Between an air cylinder's rod and the carriage that it moves sits a thrust spring; this part joins the rod to both. All positions run rearward from the front face of a flanged bush in the carriage's lug. The bush has an 8 mm bore, 5.5 mm long, and the lug ends at 15 mm. The spring is 10.5 mm inside and 12.5 outside and stands from 4.5 to 44.5 mm when fitted. The rod's M6 thread reaches from 53 to 69 mm and also takes a 3 mm lock nut. The part slides up to 26 mm forward through the bush as it presses the spring. On the way back an M5 screw and a large washer at its front end pull the lug. It sees 100 N forward and 86 N back, indoors, and 300 are needed a year.

I turn it from 303 bar, which won't rust in the bush. The front 34 mm is 7.9 mm thick and runs in the 8 mm bore; full travel plus the bush's length needs 31.5 mm of it. Behind that the body grows to 8.8 mm, still 0.85 mm clear of the spring all round.

The spring bears on a 14 mm collar whose front face is 44.5 mm from the end. With the spring pressed by 26 mm, the collar stops 3.5 mm short of the lug. Two flats, 12 mm across, are milled on the collar for a spanner, to hold the part against its lock nut.

The length of 65.5 mm puts 12.5 mm of the rod's thread inside and leaves room for the nut. Both ends are tapped 14.5 mm deep. Round the M5 thread, 29 mm² of steel remains, so 86 N gives only 3 MPa.

The part in CadQuery (millimetres):

```python
"""Rod extension."""

import math
import cadquery as cq

PITCH = {2.5: 0.45, 3: 0.5, 4: 0.7, 5: 0.8, 6: 1}  # ISO 261 coarse
DRILL_POINT = 140
ROD_D = 6
LUG_Y = 113
LUG_BUSH = (8, 10, 5.5, 15, 1)  # bore, outside, length, flange, flange thickness
LUG_SEAT_L = 3.5
THRUST_SPRING = dict(wire=1, outer=12.5, active_coils=12, free_length=62, fitted_length=40)
EXTENSION_D, EXTENSION_L, EXTENSION_THREAD_L = 8.8, 65.5, 14.5
EXTENSION_SHANK, EXTENSION_SHANK_L = 7.9, 34  # runs in the bush
EXTENSION_COLLAR, EXTENSION_COLLAR_L, EXTENSION_FLATS = 14, 3, 12
EXTENSION_CHAMFER = 0.3
EXTENSION_Y = LUG_Y - LUG_BUSH[4]
EXTENSION_COLLAR_AT = LUG_Y + LUG_SEAT_L + THRUST_SPRING["fitted_length"] - EXTENSION_Y
PULL_SCREW = 5


def turned(points):
    """A round piece about Z, from the (radius, z) points of half its section."""
    return cq.Workplane("XZ").polyline(points).close().revolve(360, (0, 0, 0), (0, 1, 0))


def point_depth(d, angle=DRILL_POINT):
    return d / 2 / math.tan(math.radians(angle / 2))


def tapped(d, depth):
    """The room of a blind thread below z = 0, drilled two pitches deeper."""
    drill = d - PITCH[d]
    drill_depth = depth + 2 * PITCH[d]
    return turned([
        (0, 0),
        (d / 2, 0),
        (d / 2, -depth),
        (drill / 2, -depth),
        (drill / 2, -drill_depth),
        (0, -drill_depth - point_depth(drill)),
    ])


def extension_profile():
    c = EXTENSION_CHAMFER
    shank, body, collar = EXTENSION_SHANK / 2, EXTENSION_D / 2, EXTENSION_COLLAR / 2
    low = EXTENSION_COLLAR_AT
    high = low + EXTENSION_COLLAR_L
    return [
        (0, 0),
        (shank - c, 0),
        (shank, c),
        (shank, EXTENSION_SHANK_L),
        (body, EXTENSION_SHANK_L + 1),
        (body, low),
        (collar - c, low),
        (collar, low + c),
        (collar, high - c),
        (collar - c, high),
        (body, high),
        (body, EXTENSION_L - c),
        (body - c, EXTENSION_L),
        (0, EXTENSION_L),
    ]


# spanner flats
flats = (
    cq.Workplane("XY")
    .pushPoints([(0, -EXTENSION_FLATS), (0, EXTENSION_FLATS)])
    .rect(EXTENSION_COLLAR, EXTENSION_FLATS)
    .extrude(EXTENSION_L)
)

result = (
    turned(extension_profile())
    .cut(tapped(PULL_SCREW, EXTENSION_THREAD_L).rotate((0, 0, 0), (1, 0, 0), 180))
    .cut(tapped(ROD_D, EXTENSION_THREAD_L).translate((0, 0, EXTENSION_L)))
    .cut(flats)
)
```
